On a transformer core's clamps, 2,000 brackets a year anchor the insulating straps that cross the yokes and tie each pair of clamps together. Each stands on the middle of a 34 mm wide steel flange and takes two M8 studs 72 mm apart, which together pull with a steady 3.1 kN toward the yoke, rising from the flange at 10° on one yoke and 21° on the other. The studs screw into a bar, whose axis lies 24 mm above the flange and 9.5 mm beyond its yoke-side edge, and their 16 mm washers and nuts must be reached with a spanner from the outside. The bracket must stay within the flange's width, 200 mm of its length and 45 mm of height, in mineral oil from -25 to 105 °C.

One bracket has to serve both pulls, so its back leans 15°, within 6° of either. It is a U, 116 mm wide and 30 mm high, open to the outside for the spanner. It is laser cut from 4 mm S235 and bent twice at a 4 mm inner radius, then welded on and painted.

The legs are cut at 15° so that they stand level on the flange, each along 18 mm. The flatter pull passes 18.5 mm from the middle of these soles: 3,100 x 18.5 / (2 x 4 x 18² / 6) = 133 MPa, against a yield of 235. The washers at the 9 mm holes end 6 mm short of the bends.

The back is the weak spot. If only the legs hold it, even with stiff corners, it has 1,550 N x 20 mm x 92 / 112 over 80 mm³, or 318 MPa. That is 35% above yield, so the back's foot is welded to the flange too, along the 100 mm between the bends, with a fillet of 4 mm throat on the open side that bridges the 1 mm gap beneath. The flatter pull passes 19.5 mm from that foot, so even without the legs the back then has 3,100 x 19.5 / (100 x 4² / 6) = 227 MPa, and the legs take part of it. That is close to yield, so a pull test must still decide whether it needs thicker plate.

CAD program (build123d, mm):

```python
"""Strap bracket, drawn with its back upright and the back's foot at the origin.

On the flange its top leans 15° away from the yoke, and its soles lie 10 to 28 mm from the yoke-side edge.
The back's foot is welded to the flange too, on the open side, all along between the bends.
"""

from math import cos, radians, sin, tan
from build123d import *

M8_HOLE = 9
BRACKET_W, BRACKET_H, BRACKET_T = 116, 30, 4
BRACKET_SOLE = 18
LEAN = 15  # of the back from upright, between the angles of the two pulls
STUD_X = 36
STUD_Z = 18


def bent_u(width, leg, wall):
    """A U with its back on y = 0 and its legs toward -y, bent at an inner radius of one wall."""
    with BuildSketch() as section:
        for inset, mode in ((0, Mode.ADD), (wall, Mode.SUBTRACT)):
            with Locations((0, -inset)):
                Rectangle(width - 2 * inset, leg, align=(Align.CENTER, Align.MAX), mode=mode)
        fillet(section.vertices().group_by(Axis.Y)[-2], wall)
        fillet(section.vertices().group_by(Axis.Y)[-1], 2 * wall)
    return section.sketch


def bracket_leg():
    """A leg's corners (from the end of its bend, height): on the leaning bracket its sole is level and its tip upright."""
    toe, lift = BRACKET_SOLE * cos(radians(LEAN)), BRACKET_SOLE * sin(radians(LEAN))
    return [(0, 0), (toe, lift), (toe - (BRACKET_H - lift) * tan(radians(LEAN)), BRACKET_H)]


with BuildPart() as bracket:
    extrude(bent_u(BRACKET_W, BRACKET_SOLE + 2 * BRACKET_T, BRACKET_T), BRACKET_H, dir=(0, 0, 1))
    with BuildSketch(Plane.YZ):
        Polygon((0, 0), *[(-2 * BRACKET_T - run, z) for run, z in bracket_leg()], (0, BRACKET_H), align=None)
    extrude(amount=BRACKET_W, both=True, mode=Mode.INTERSECT)
    with Locations(Pos(0, 0, STUD_Z) * Rot(90, 0, 0)), GridLocations(2 * STUD_X, 0, 2, 1):
        Hole(M8_HOLE / 2)

result = bracket.part
```
